- Hidden shell that opens and shuts the upper lid of a silicone face, over the left eye.
- Datum: the eye's centre; angles upward from straight ahead.
- Room: between the eyeball, radius 16 mm, and the skin, radius 17.5 mm.
- Pivot: a 3 mm pin on the sideways axis, on the side of the nose. Between a neighbouring lid and a clip, it is free from 17.9 to 23.0 mm inboard.
- Drive: a 1.6 mm wire hooks in 19.5 mm inboard, 8 mm above the axis and leaning 10° back.
- Skin: a firm strip ends at 30°. Three knobs on it, 2.8 mm heads on 1.6 mm necks, lie at 37°, one in the middle and one 18° to each side. They must be pushed and pulled.
- Motion: 12° up, 38° down, at 500°/s; 0.18 N·m at stall.
- 60 a year.

Only 1.5 mm lies between eyeball and skin. The shell takes 0.9 mm of it, from 16.5 to 17.4 mm radius, and leaves 0.5 mm to the moving eye. It is a band of a hollow ball from 30° to 86°. Lowered by 38°, its upper edge is still at 48°, well behind the skin.

Three keyholes in the lower edge match the strip's knobs with 0.1 mm of play all round. Their narrow necks hold the heads, so the lid lifts the skin as well as lowering it.

The pivot can't sit beside the eye without filling the corner of the lids. A curved beam therefore leads toward the nose to a hub, 6.4 mm across and 5 mm long, with a 2 mm thick tail for the wire.

Sintering makes band, beam and tail in one piece, but in PA12 the lid would break when its drive stalls. The beam meets the hub in a neck of only 2.2 × 1.65 mm. The stall's 0.18 N·m is 10.6 N at the knobs, 13.7 mm beyond that neck: 145 MPa in bending, and about as much again in shear, since the knobs also lie 19 mm to the side. PA12 breaks at about 48 MPa. So the lid is laser-sintered from 17-4 PH steel, aged to a yield of over 900 MPa; bending and twist together come to about 300 MPa, a third of that. It weighs 5.3 g instead of 0.7 g, but to hold that up takes less than 1% of the drive's torque. The bore is reamed to 3.04 mm and the wire's hole to 1.65 mm, both before ageing. Both are masked while the lid is painted skin colour, as paint would fill the wire's 0.05 mm of play, then greased, since steel turns on steel there.

The part in OpenSCAD (millimetres):

```openscad
// Left upper lid, laser-sintered from 17-4 PH steel and aged: at stall the beam's neck at the hub carries about 300 MPa.

$fn = 180;

EYE_X = 34.5;
LID_IN = 16.5;
LID_OUT = 17.4;
HEM_EDGES = [21, -23];
STRIP_SPAN = 9;
KNOB_D = 2.8;
KNOB_NECK = 1.6;
KNOB_REACH = 7;
KNOB_TURNS = [-18, 0, 18];
KNOB_PLAY = 0.1;
LID_EDGES = [HEM_EDGES[0] + STRIP_SPAN + 0.3, HEM_EDGES[1] - STRIP_SPAN - 0.3]; // of the lid shells
HORN = 8;
HORN_T = 2;
SHAFT_FIT = 3.04;
WIRE_HOLE = 1.65;
UPPER_LID_X = 15;
LID_TAIL_LEAN = 10;
UPPER_HUB = [11.6, 16.6];

function leaned(radius, lean) = [radius * sin(lean), radius * cos(lean)];

// A rod along x, at (y, z).
module cross_rod(d, at, x0, x1) {
    translate([x0, at[0], at[1]])
        rotate([0, 90, 0])
            cylinder(d = d, h = x1 - x0);
}

// A flat bar from x0 to x1 with round ends, between two points (y, z).
module bar(points, width, x0, x1) {
    hull()
        for (p = points)
            cross_rod(width, p, x0, x1);
}

// A pivot's bore along x, with a lead-in at each end.
module cross_bore(d, at, x0, x1) {
    r = d / 2;
    length = x1 - x0;
    translate([x0, at[0], at[1]])
        rotate([0, 90, 0])
            rotate_extrude()
                polygon([
                    [0, -1], [r + 0.3, -1], [r + 0.3, 0], [r, 0.3],
                    [r, length - 0.3], [r + 0.3, length], [r + 0.3, length + 1], [0, length + 1]
                ]);
}

// A profile in front of the eye's centre, swept about x between two elevations.
module sector(angles) {
    rotate([0, 90, 0])
        rotate([0, 0, -90 - angles[1]])
            rotate_extrude(angle = angles[1] - angles[0])
                rotate(90)
                    children();
}

// z points out of the eye through the middle of a knob, and y away from its strip.
module knob_plane(turn) {
    rotate([-STRIP_SPAN - KNOB_REACH, 0, 0])
        rotate([0, 0, turn])
            rotate([90, 0, 0])
                children();
}

// Round heads on narrow necks, as on a jigsaw piece: they carry a pull as well as a push.
module knobs(play) {
    neck = KNOB_NECK + 2 * play;
    for (turn = KNOB_TURNS)
        knob_plane(turn)
            translate([0, 0, LID_IN - 1.5])
                linear_extrude(LID_OUT - LID_IN + 2.5)
                    union() {
                        circle(KNOB_D / 2 + play);
                        translate([-neck / 2, -KNOB_D])
                            square([neck, KNOB_D]);
                    }
}

// The section of the hollow ball, clear of the pivot's axis.
module shell() {
    difference() {
        circle(LID_OUT);
        circle(LID_IN);
        translate([-LID_OUT - 1, -4.5])
            square([2 * LID_OUT + 2, LID_OUT + 6]);
    }
}

// The section of the bridge from the hub to the shell.
module beam(x1) {
    difference() {
        polygon([
            [x1 - 2.2, -2], [x1, -2], [x1, -4.2],
            [-15, -4.2], [-13, -7.5], [x1 - 2.2, -7.5]
        ]);
        circle(LID_IN + 0.05);
    }
}

// A band of a hollow ball between two elevations, joined to a hub and tail on the side of the nose.
// Its edge has keyholes for a lid strip.
module eyelid(edges, bridge, hub, lid_x) {
    x0 = hub[0] - EYE_X;
    x1 = hub[1] - EYE_X;
    tail_x = lid_x - EYE_X;
    horn = leaned(HORN, LID_TAIL_LEAN);
    difference() {
        union() {
            sector(bridge) beam(x1);
            sector(edges) shell();
            cross_rod(6.4, [0, 0], x0, x1);
            bar([[0, 0], horn], 4.2, tail_x - HORN_T / 2, tail_x + HORN_T / 2);
        }
        rotate([-HEM_EDGES[0], 0, 0])
            knobs(KNOB_PLAY);
        cross_bore(SHAFT_FIT, [0, 0], x0, x1);
        cross_rod(WIRE_HOLE, horn, tail_x - 2, tail_x + 2);
    }
}

eyelid([LID_EDGES[0], 86], [32, 61], UPPER_HUB, UPPER_LID_X);
```
